Background: a drone's front legs are screwed to a seat in its nose. Two beams under the battery floor carry the seat's tilting moment aft to a frame. Distances are ahead of that frame's front face and below the floor's underside.
- Seat: centred 198 mm ahead; its upright flanks, for bonding, run from 177 to 240 mm ahead.
- Bonded also to the floor and the frame. The floor is cut out above the beams from 17 to 70 and from 80 to 130 mm ahead.
- Two battery straps, 25 × 1.5 mm, pass directly under the floor, centred 55 and 110 mm ahead.
- A shelf 2 mm thick lies under the floor over the last 9 mm.
- Nose shell: 23.5 mm below the floor at 237 mm ahead, 26 mm between 195 and 75, 22 mm at the frame.
- Hard landing: about 900 N on the feet, 95 mm aft of the seat's centre, shared by both beams. The shells take the vertical force.
- Quantity: 200 a year.

The landing puts 900 N × 95 mm = 86 N m on the seat, so 43 N m on each beam, falling to nothing at the frame. Depth is what counts, and the shell limits it. I follow the shell: 23 mm at the front end, 25.5 mm through the middle and 19 mm at the frame.

The part is laser-cut from 9 mm birch plywood, which is light and bonds well to seat and floor. Where the seat's flank ends, 38 N m over 9 × 25.5²/6 = 975 mm³ gives 39 MPa if the beam works alone. Birch plywood on edge, its face grain along the beam, bears about 40 MPa. The bonded floor relieves the beam there, but not at the front strap notch, where the floor is cut out: 27 N m over 9 × 23.5²/6 = 828 mm³ gives 33 MPa. A beam of 6 mm would be too weak: its notch would see 49 MPa, about a fifth too much. The inner face lies against the seat's flank, so the added 3 mm is on the outer side. The 39 MPa at the flank's end is still close to what plywood bears, so a drop test has to confirm it.

Two notches, 27 mm wide and 2 mm deep, let the straps pass, and a third at the rear end clears the shelf. They stay shallow because they cut into the beam's depth.

The model, in FreeCAD:

```python
"""Keel. Carries the front legs' moment from their seat to the front frame; x runs aft and y up.

The frame's front face lies at x = -5, and the floor's underside at y = 137.
"""

import FreeCAD as App
import Part
from FreeCAD import Vector

KEEL_T = 9  # birch plywood, its face grain along x; 6 would be too weak at the front strap notch
FRONT_FRAME = (-30, -2)
WEB = 3
FLOOR_Z = 137
KEEL, SHELF = ((-242, 114), (-200, 111.5), (-80, 111.5), (-30, 118)), (12, 2)  # x, y of the keel's lower edge; the shelf's reach ahead of the frame's rear face, and its thickness
STRAP_Y = (-115, -60)
STRAP_W = 25


def window(u0, u1, v0, v1, r):
    """A rounded rectangle between two corners, as thick as the keel."""
    box = Part.makeBox(u1 - u0, v1 - v0, KEEL_T, Vector(u0, v0, 0))
    return box.makeFillet(r, [e for e in box.Edges if e.BoundBox.ZLength > KEEL_T / 2])


end, notch = FRONT_FRAME[1] - WEB, FLOOR_Z - SHELF[1]
outline = [*KEEL, (end, KEEL[-1][1]), (end, FLOOR_Z), (KEEL[0][0], FLOOR_Z), KEEL[0]]
keel = Part.Face(Part.makePolygon([Vector(x, y, 0) for x, y in outline])).extrude(Vector(0, 0, KEEL_T))
for y0, y1 in (*((y - STRAP_W / 2 - 1, y + STRAP_W / 2 + 1) for y in STRAP_Y), (FRONT_FRAME[1] - SHELF[0] - 1, end + 5)):
    keel = keel.cut(window(y0, y1, notch, FLOOR_Z + 5, 1))

result = keel
Part.show(result)
```
